- Holds the shoulder pitch drive of a robot arm behind an upright of the back frame.
- Datum: the drive's axis, level, pointing sideways.
- Drive: an 86 mm nose passes through; a 107 mm flange with ten M5 screws on a 96 mm circle sits on the face. Flange and motor rim are 16 mm high.
- Upright: slot centre 206 mm ahead, slot 8.2 mm wide with 4.3 mm lips, two M8 threads 20 mm above and below the axis.
- Brace plates lie 60 mm above and below the axis, with M6 screws 14, 52 and 148 mm ahead.
- Drive cover: 104 mm high inside, wraps this part from 66 to 138 mm ahead; one M4 screw above and one below, 86 mm ahead.
- Loads: 229 N m peak about the axis, 154 N m tilting: 126 from the outstretched arm and 28 from its speeding up or slowing down in 0.4 s.
- 4 a year, left and right alike.

Gear, upright and braces all need accurate faces on one stiff piece, so it is milled from 6061-T6 plate, with the edge holes made in a jig, and anodised black.

The plate is 12 mm thick and 120 mm high, which puts its edges where the brace plates lie. M6 threads in those edges pass the arm's tilting moment to the braces. Between 63 and 141 mm ahead it narrows to 104 mm, so the cover closes round it.

A rim 16 mm high and 4 mm thick stands round the gear's flange and stiffens the plate about its 86 mm bore.

Two tongues, 7.9 mm wide, sit in the upright's slot with their centres 76 mm apart. If they alone took the peak torque, each would press with 229 / 0.076 = 3 kN, so the M8 screws needn't resist turning by friction alone. A window of 114 × 68 mm saves 0.25 kg. The plate is symmetrical and serves both shoulders.

The model, in FreeCAD:

```python
"""Base plate. Carries the shoulder pitch drive behind the upright.
Drawn lying flat: the drive's axis is z, ahead is -x, and z = 0 is the face that the gear's flange and the upright lie on."""

import math
import FreeCAD as App
import Part
from FreeCAD import Vector

PITCH = {2.5: 0.45, 3: 0.5, 4: 0.7, 5: 0.8, 6: 1, 8: 1.25, 10: 1.5}
TAP_DRILL = {2.5: 2.05, 3: 2.5, 4: 3.3, 5: 4.2, 6: 5, 8: 6.8, 10: 8.5}
CLEAR = {2.5: 2.9, 3: 3.4, 4: 4.5, 5: 5.5, 6: 6.6, 8: 9, 10: 11}
LEAD_IN = 0.5
PILOT_PLAY = 0.05
PROFILE = 40
SLOT_NUT_PITCH = 40
TONGUE_W = 7.9
TONGUE_H = 3.5
BACK_Y, BACK_T = 181, 5
FRAME_Y = BACK_Y + BACK_T + PROFILE / 2


def circle(d, count, start=0):
    return [polar(d / 2, start + 360 * k / count) for k in range(count)]


def polar(r, angle):
    return r * math.cos(math.radians(angle)), r * math.sin(math.radians(angle))


LARGE = {"nose_d": 86, "flange_d": 107, "pcd": 96, "bolt": 5, "bolts": 10}
PLATE_T = 12
SPOT_FACE = 3
SHOULDER_Y = 412
RING_R = 58
RING_H = 16
TAIL_HALF = 52
BRACE_HALF = 60
BRACE_XS = (-148, -52, -14)
HOOD = {"back": -138, "chin": -66}


def outline(points, z):
    """A polygon; a third number rounds that corner."""
    corners = []
    for i, (x, y, r) in enumerate(points):
        p = Vector(x, y, z)
        before, after = points[i - 1], points[(i + 1) % len(points)]
        a = (Vector(before[0], before[1], z) - p).normalize()
        b = (Vector(after[0], after[1], z) - p).normalize()
        half = a.getAngle(b) / 2
        setback = r / math.tan(half)
        middle = p + (a + b).normalize() * (r / math.sin(half) - r)
        corners.append((p + a * setback, middle, p + b * setback))
    edges = []
    for i, (start, middle, stop) in enumerate(corners):
        edges.append(Part.LineSegment(corners[i - 1][2], start).toShape())
        edges.append(Part.Arc(start, middle, stop).toShape())
    return Part.Face(Part.Wire(edges))


def both_sides(points):
    """Completes half an outline by its mirror image about the first axis."""
    return points + [(x, -y, r) for x, y, r in reversed(points)]


def slab(points, z0, z1):
    return outline(points, z0).extrude(Vector(0, 0, z1 - z0))


def block(x0, x1, y0, y1, z0, z1, r):
    return slab([(x0, y0, r), (x1, y0, r), (x1, y1, r), (x0, y1, r)], z0, z1)


def rods(points, d, z0, z1):
    return [Part.makeCylinder(d / 2, z1 - z0, Vector(x, y, z0)) for x, y in points]


def tapped(xs, m, face, depth):
    """Blind threads from a face, drilled two pitches deeper."""
    inward = Vector(0, math.copysign(1, depth), 0)
    tools = []
    for x in xs:
        start = Vector(x, face, -PLATE_T / 2)
        tools.append(Part.makeCylinder(m / 2, abs(depth), start, inward))
        tools.append(Part.makeCylinder(TAP_DRILL[m] / 2, abs(depth) + 2 * PITCH[m], start, inward))
    return tools


def seat(d, depth):
    """A bore from a face, with its lead-in."""
    return [
        Part.makeCylinder(d / 2, depth, Vector(0, 0, -depth)),
        Part.makeCone(d / 2, d / 2 + LEAD_IN, LEAD_IN, Vector(0, 0, -LEAD_IN)),
    ]


SLOT_NUT_HOLES = [(-SLOT_NUT_PITCH / 2, 0), (SLOT_NUT_PITCH / 2, 0)]
COVER_SCREW_XS = {"large": -86}
BASE_SCREWS = [(FRAME_Y - SHOULDER_Y, y) for y, _ in SLOT_NUT_HOLES]

slot = FRAME_Y - SHOULDER_Y
end = slot - PROFILE / 2
front, back = HOOD["chin"] + 3, HOOD["back"] - 3

plate = slab(both_sides([
    (RING_R + 1, BRACE_HALF, RING_R),
    (front, BRACE_HALF, 1),
    (front, TAIL_HALF, 6),
    (back, TAIL_HALF, 6),
    (back, BRACE_HALF, 1),
    (end, BRACE_HALF, 8),
]), -PLATE_T, 0)
ring = Part.makeCylinder(RING_R, RING_H).cut(Part.makeCylinder((LARGE["flange_d"] + 1) / 2, RING_H))
tongues = [block(slot - TONGUE_W / 2, slot + TONGUE_W / 2, y0, y1, 0, TONGUE_H, 1) for y0, y1 in ((-48, -28), (28, 48))]
body = plate.multiFuse([ring] + tongues).removeSplitter()

# The gear's nose goes through the plate, its flange is screwed on top; each cover half is screwed to an edge.
cuts = seat(LARGE["nose_d"] + PILOT_PLAY, PLATE_T)
cuts += rods(circle(LARGE["pcd"], LARGE["bolts"], 180 / LARGE["bolts"]), LARGE["bolt"], -PLATE_T, 0)
cuts.append(block(slot + 26, -66, -34, 34, -PLATE_T, 0, 12))
for s in (-1, 1):
    cuts += tapped([COVER_SCREW_XS["large"]], 4, s * TAIL_HALF, -s * 9.5)
    cuts += tapped(BRACE_XS, 6, s * BRACE_HALF, -s * 12)
cuts += rods(BASE_SCREWS, CLEAR[8], -PLATE_T, 0)
cuts += rods(BASE_SCREWS, 14.5, -PLATE_T, SPOT_FACE - PLATE_T)

result = body.cut(cuts).removeSplitter()
Part.show(result)
```
